Background: a padded calf tray slides along a rail to suit the length of a patient's leg. The part wanted here joins tray and rail. The datum is the tray's middle; positive is toward the ankle.

- Rail: a guide groove 24.2 mm wide, 4 mm deep and 126 mm long, open at both ends, over an 8 mm floor with a lengthwise slot. The slot lets the knob move 50 mm either way from the groove's middle.
- A hand knob clamps from below at +35 mm. Its M8 stud is 25 mm long and passes a 1.6 mm washer and the floor.
- Tray: 3 mm sheet with a flat 40 mm wide, and countersunk M4 holes at -14 and +18 mm on its centre line.
- The tray must not turn on the rail, and nothing may press up into it.
- Load: 300 N down on the tray.
- Make 200 a year.

A plain block does this job: 24 x 70 x 16 mm, milled from 6061-T6 flat bar and anodised so that it slides cleanly.

The width leaves 0.2 mm in the groove. With the tray set farthest from the ankle, 25 mm of the block's 70 mm length is still in the groove, so even before the knob is tight the tray turns by no more than about half a degree either way. The block runs from -23 to +47 mm, so both tray screws and the knob fall within it.

The stud sets the thickness. Of its 25 mm, the washer takes 1.6 and the rail's floor 8, so 15.4 mm enters the block. At 16 mm thick the stud ends 0.6 mm short of the tray; in a 15 mm block it would push the tray up. The M8 thread runs right through, which gives the aluminium nearly two diameters of engagement for a knob that is turned often. The two M4 threads run through as well.

CAD program (FreeCAD, mm):

```python
"""Calf saddle."""

import FreeCAD as App
import Part
from FreeCAD import Vector

CUFF_SET = 35  # from the tray's middle to the knob's thread, toward the ankle
SADDLE = (24, 70, 16)

SADDLE_SCREWS = [(0, -14), (0, 18)]

width, length, height = SADDLE
saddle = Part.makeBox(
    width, length, height,
    Vector(-width / 2, CUFF_SET + width / 2 - length, -height),
)
saddle = saddle.makeFillet(3, [e for e in saddle.Edges if e.BoundBox.ZLength > height / 2])

bores = [Part.makeCylinder(4, height, Vector(0, CUFF_SET, -height))]
bores += [Part.makeCylinder(2, height, Vector(x, y, -height)) for x, y in SADDLE_SCREWS]
for bore in bores:
    saddle = saddle.cut(bore)

result = saddle
Part.show(result)
```
